At each front corner of a toy racer, a bumper piece must be fixed under the nose by something that also finishes the corner in a bright colour; that takes 60,000 a year. From the bumper's lower face upward, its eye fills 0 to 7.8 mm and the nose piece 8.2 to 15.6 mm, both with a 4.9 mm hole and recesses of 6.2 by 0.8 mm at each face, and up to 1 mm may stand out at the top. When the racer pushes against a wall each corner takes about 6 N across the hole, and children of eight must be able to fit it, remove it and fall on it safely.

Safety shapes the visible end: a dome 7 mm across and 7.4 mm tall, rounded by 3.2 mm so that no edge is left. It is wider than the 6.2 mm recess, so it also stops the pin, and tall enough to grip.

Behind it a split pin runs through both pieces. Lips of 5.3 mm snap into the nose piece's upper recess and trap the bumper against the dome. Acetal lets the legs bend again and again. The 6 N across the pin is small: even where slots cut the tube, about 8 mm² remain, or under 1 N/mm² in shear. Bending asks more: over the 8 mm between the middles of the two holes it is at most 48 N mm, and the two legs, each bending by itself, have about 2 mm³ of section modulus together. That makes 24 N/mm² at most, where acetal yields at about 60.

The bore runs 5 mm up into the dome, which leaves 2.4 mm at its top and avoids a thick lump that would sink. The piece is moulded lying down, with the slots in the mould halves and one slide for the bore.

The part in CadQuery (millimetres):

```python
"""Tip, drawn upside down: z = 0 is the dome's flat face, which meets the bumper's lower face; the dome points up and the pin down."""

import cadquery as cq

GRID = 8
RECESS_H = 0.8
PIN_D, PIN_BORE, PIN_SLOT, PIN_SLOT_L = 4.8, 3.1, 1.2, 6.2
LIP_D, LIP_W, LIP_CREST = 5.3, 2.6, 0.1  # a low bead with a ramp on both sides, as a kit comes apart again: each leg gives 0.23, at 2 % of strain
FRICTION_D, FRICTION_BAND, FRICTION_SPAN = 4.98, (1.3, 1.9), (2.2, 6.8)  # four ribs of a friction pin are 0.08 tight in the hole
BEAD_D, BEAD_W, MIDDLE_SLOT = 5.04, 1.6, (0.8, 9)  # the bumper clicks over a still lower bead, beside a closed slot
END_PLAY = 0.1  # by which each face stays inside its cell of the grid


def turned_part(profile):
    """A round solid about z from a profile of (radius, z)."""
    return cq.Workplane("XZ").polyline(profile).close().revolve(360, (0, 0, 0), (0, 1, 0))


def friction_ribs():
    """The four ribs of a friction pin in one hole, which lies from z = 0 up."""
    (start, end), (near, far), foot = FRICTION_SPAN, FRICTION_BAND, PIN_D / 2 - 0.1
    bands = (
        cq.Workplane("XY")
        .pushPoints([(0, -(near + far) / 2), (0, (near + far) / 2)])
        .rect(GRID, far - near)
        .extrude(GRID)
    )
    return turned_part(
        [(0, start), (foot, start), (FRICTION_D / 2, start + 0.6), (FRICTION_D / 2, end - 0.6), (foot, end), (0, end)]
    ).intersect(bands)


def pin_end():
    """The split end of a pin, one hole long, from z = 0 up. Its lips snap into the far recess, and a pull cams them out."""
    tip, shank, lip = GRID - END_PLAY, PIN_D / 2, LIP_D / 2
    crest = tip - RECESS_H + lip - shank  # the back of the lip rises at 45 degrees from the floor of the recess
    slot = cq.Workplane("YZ").center(0, tip).slot2D(2 * PIN_SLOT_L, PIN_SLOT, 90).extrude(GRID, both=True)
    return (
        turned_part([(0, crest - 0.5), (lip - 0.5, crest - 0.5), (lip, crest), (lip, crest + LIP_CREST), (shank - 0.05, tip), (0, tip)])
        .intersect(cq.Workplane("XY").box(LIP_W, GRID, 3 * GRID))
        .union(turned_part([(0, 0), (shank, 0), (shank, tip - 0.4), (shank - 0.2, tip), (0, tip)]))
        .union(friction_ribs())
        .cut(cq.Workplane("XY").circle(PIN_BORE / 2).extrude(1.5 * GRID, both=True))
        .cut(slot)
    )


def long_end():
    """A split end that is two holes long, from z = 0 up. The first piece on it lies trapped behind the second, so its bead need hold no load."""
    (start, end), floor, foot = MIDDLE_SLOT, GRID - END_PLAY - RECESS_H, PIN_D / 2 - 0.1
    slot = cq.Workplane("YZ").center(0, (start + end) / 2).slot2D(end - start, PIN_SLOT, 90).extrude(GRID, both=True)
    return (
        turned_part([(0, floor - 0.2), (foot, floor - 0.2), (BEAD_D / 2, floor + 0.15), (BEAD_D / 2, floor + RECESS_H), (foot, end), (0, end)])
        .intersect(cq.Workplane("XY").box(BEAD_W, GRID, 3 * GRID))
        .union(cq.Workplane("XY").circle(PIN_D / 2).extrude(GRID))
        .union(friction_ribs())
        .cut(cq.Workplane("XY").circle(PIN_BORE / 2).extrude(1.5 * GRID, both=True))
        .union(pin_end().translate((0, 0, GRID)))
        .cut(slot)
    )


TIP_L, TIP_CORE = 7.4, 5

result = (
    cq.Workplane("XY")
    .circle(3.5)
    .extrude(TIP_L)
    .faces(">Z")
    .edges()
    .fillet(3.2)
    .cut(turned_part([(0, 0), (PIN_BORE / 2, 0), (PIN_BORE / 2 - 0.2, TIP_CORE), (0, TIP_CORE)]))
    .union(long_end().rotate((0, 0, 0), (0, 1, 0), 180))
)
```
